This sheet closes one bay of a sprayer's camera hood, and lets the camera leads out. Arches stand 466 mm apart; the bay's middle is the datum. On their middle line the flanks lean 15 degrees from feet 910 mm apart, under a crown of 220 mm radius. The sheet comes in from below and lies against steel tabs, whose inner faces are 11 mm inside that line, or 11.5 mm at the crown, where the tab is flat. The tabs take 5 mm rivets 209 mm either side of the datum: on each flank at 36 mm from the foot and every 216 mm above, five in all, and one at the crown. Each foot has one more at the datum, 24 mm up. Five 5 mm leads, four from the cameras and one to the lights, pass through the rear flank, 158 mm left of the datum and 905 mm up, in a grommet for a 25 mm hole. The crown is slotted over the camera that hangs 117 mm right of the datum, and a rubber strip 40 mm wide, glued inside, shuts the slots against light. The cage is welded, so expect scatter. Five a year.

The bay is a single curve, so one sheet can run from foot to foot. I use 1.5 mm aluminium 5052: it needs no paint and weighs about 4.5 kg. It is laser-cut flat, about 2.42 m long, and its crown is rolled to an inside radius of 208 mm to pass under the crown tabs.

It is 464 mm wide in a 466 mm bay, so the gap to the next sheet takes up the cage's scatter. For the same reason the 24 rivet holes of 5.2 mm are drilled through the tabs with the sheet clamped in place, not cut beforehand.

The 25 mm grommet hole is bored square to the rear flank. The four foot corners are notched beside the arches. Two slots, 8 mm wide, cross the crown 117 mm right of the datum, from 18 to 40 degrees on either side of the top; their outer edges are broken by 0.3 mm.

The part in CadQuery (millimetres):

```python
"""Cable skin.

x = 0 is the bay's middle, with +x to the right; y = 0 is midway between the feet, with the rear at -y.
The feet of the arches' middle line lie at z = 148, not at 0.
"""

import math
import cadquery as cq

X = cq.Vector(1, 0, 0)
Z = cq.Vector(0, 0, 1)
SIDES = (-1, 1)
EDGE_BREAK = 0.3


def sin(a): return math.sin(math.radians(a))


def cos(a): return math.cos(math.radians(a))


BAY = 466
RIB_COUNT = 7
RIB_D = 16
HOOD_HALF, LEAN, CROWN_R = 455, 15, 220  # at the middle line of a rib
FRAME_TOP = 140
HOOD_Z = FRAME_TOP + RIB_D / 2
RIB_X = [BAY * (k - RIB_COUNT // 2) for k in range(RIB_COUNT)]
BAY_X = [x + BAY / 2 for x in RIB_X[:-1]]
FLANK = (HOOD_HALF - CROWN_R * cos(LEAN)) / sin(LEAN)
CROWN_Z = HOOD_Z + FLANK * cos(LEAN) - CROWN_R * sin(LEAN)
TAB_T = 3
TAB_W = 30
TAB_S = [36 + 216 * k for k in range(5)]  # up the flank
RIVET_HOLE = 5.2
RIVET_OFF = 24
LUG_HOLE = 27
LUG_S = -3
SKIN_T, SKIN_GAP, SKIN_FOOT, SKIN_NOTCH = 1.5, 2, -2, (10, 13)  # the gaps take up the scatter of the cage
TAB_N = -RIB_D / 2  # outer faces, measured outward from the ribs' middle line
SKIN_N = TAB_N - TAB_T
INNER_N = SKIN_N - SKIN_T
CROWN_TAB_Z = CROWN_Z + math.sqrt((CROWN_R + TAB_N) ** 2 - (TAB_W / 2) ** 2)  # outer face of the flat tab under a rib's crown
SKIN_R = CROWN_R + INNER_N + (CROWN_Z + CROWN_R + TAB_N - CROWN_TAB_Z) / (1 / sin(LEAN) - 1)  # inside a skin, which passes under that tab
SLOT_W, SLOT_FROM, SLOT_TO = 8, 18, 40  # crown slots over the cameras, in degrees from the top
GROMMET_X = 75
GROMMET_S = 905
GROMMET_HOLE = 25


def flank(x, s, n=0.0, side=-1):
    """The point s up a flank and n outside the ribs' middle line; side -1 is the rear."""
    return cq.Vector(x, side * (HOOD_HALF - s * sin(LEAN) + n * cos(LEAN)), HOOD_Z + s * cos(LEAN) + n * sin(LEAN))


def outward(side): return cq.Vector(0, side * cos(LEAN), sin(LEAN))


def apex(n): return CROWN_Z + (CROWN_R + n) / sin(LEAN)


def tab_seats(x, under=0):
    """Each tab's place along a rib, `under` its outer face, with the way out of the hood: both flanks, then the crown."""
    return [(flank(x, s, TAB_N - under, side), outward(side)) for side in SIDES for s in TAB_S] + [(cq.Vector(x, 0, CROWN_TAB_Z - under), Z)]


CAMERA_X = [700 * (k - 1.5) for k in range(4)]


def rod(d, a, b):
    return cq.Workplane(cq.Plane(a, X, b - a)).circle(d / 2).extrude((b - a).Length)


def side_view(p): return p.y, p.z


SKIN_HOLES = [seat for s in SIDES for seat in tab_seats(s * (BAY / 2 - RIVET_OFF), TAB_T)] + [(flank(0, LUG_S + LUG_HOLE, SKIN_N, side), outward(side)) for side in SIDES]
slot_x = CAMERA_X[2] - BAY_X[3]
grommet_x = GROMMET_X - BAY_X[3]

# the bent sheet, with both faces of the crown about one centre
width = BAY - SKIN_GAP
outer_r = SKIN_R + SKIN_T
centre_z = apex(INNER_N) - SKIN_R / sin(LEAN)
part = (
    cq.Workplane("YZ", origin=(-width / 2, 0, 0))
    .moveTo(*side_view(flank(0, SKIN_FOOT, INNER_N, -1)))
    .lineTo(-SKIN_R * cos(LEAN), centre_z + SKIN_R * sin(LEAN))
    .threePointArc((0, centre_z + SKIN_R), (SKIN_R * cos(LEAN), centre_z + SKIN_R * sin(LEAN)))
    .lineTo(*side_view(flank(0, SKIN_FOOT, INNER_N, 1)))
    .lineTo(*side_view(flank(0, SKIN_FOOT, SKIN_N, 1)))
    .lineTo(outer_r * cos(LEAN), centre_z + outer_r * sin(LEAN))
    .threePointArc((0, centre_z + outer_r), (-outer_r * cos(LEAN), centre_z + outer_r * sin(LEAN)))
    .lineTo(*side_view(flank(0, SKIN_FOOT, SKIN_N, -1)))
    .close()
    .extrude(width)
)

# rivet holes
for at, out in SKIN_HOLES:
    part = part.cut(rod(RIVET_HOLE, at + out, at - out * (SKIN_T + 3)))

# notches at the feet
n = SKIN_N - SKIN_T / 2
for e in SIDES:
    for side in SIDES:
        foot = cq.Plane(flank(e * BAY / 2, 0, n, side), X, outward(side))
        part = part.cut(cq.Workplane(foot).box(2 * SKIN_NOTCH[0], 2 * SKIN_NOTCH[1], 4 * SKIN_T))

# crown slots, with their outer edges broken
for s in SIDES:
    wedge = [(0, CROWN_Z)] + [(s * 2 * CROWN_R * sin(a), CROWN_Z + 2 * CROWN_R * cos(a)) for a in (SLOT_FROM, SLOT_TO)]
    part = part.cut(cq.Workplane("YZ", origin=(slot_x - SLOT_W / 2, 0, 0)).polyline(wedge).close().extrude(SLOT_W))
part = (
    part.faces("%CYLINDER")
    .sort(lambda f: f.Area())[-1]
    .edges()
    .filter(lambda e: abs(e.Center().x - slot_x) < SLOT_W)
    .chamfer(EDGE_BREAK)
)

# grommet hole
part = part.cut(rod(GROMMET_HOLE, flank(grommet_x, GROMMET_S, 0), flank(grommet_x, GROMMET_S, 2 * INNER_N)))

result = part
```
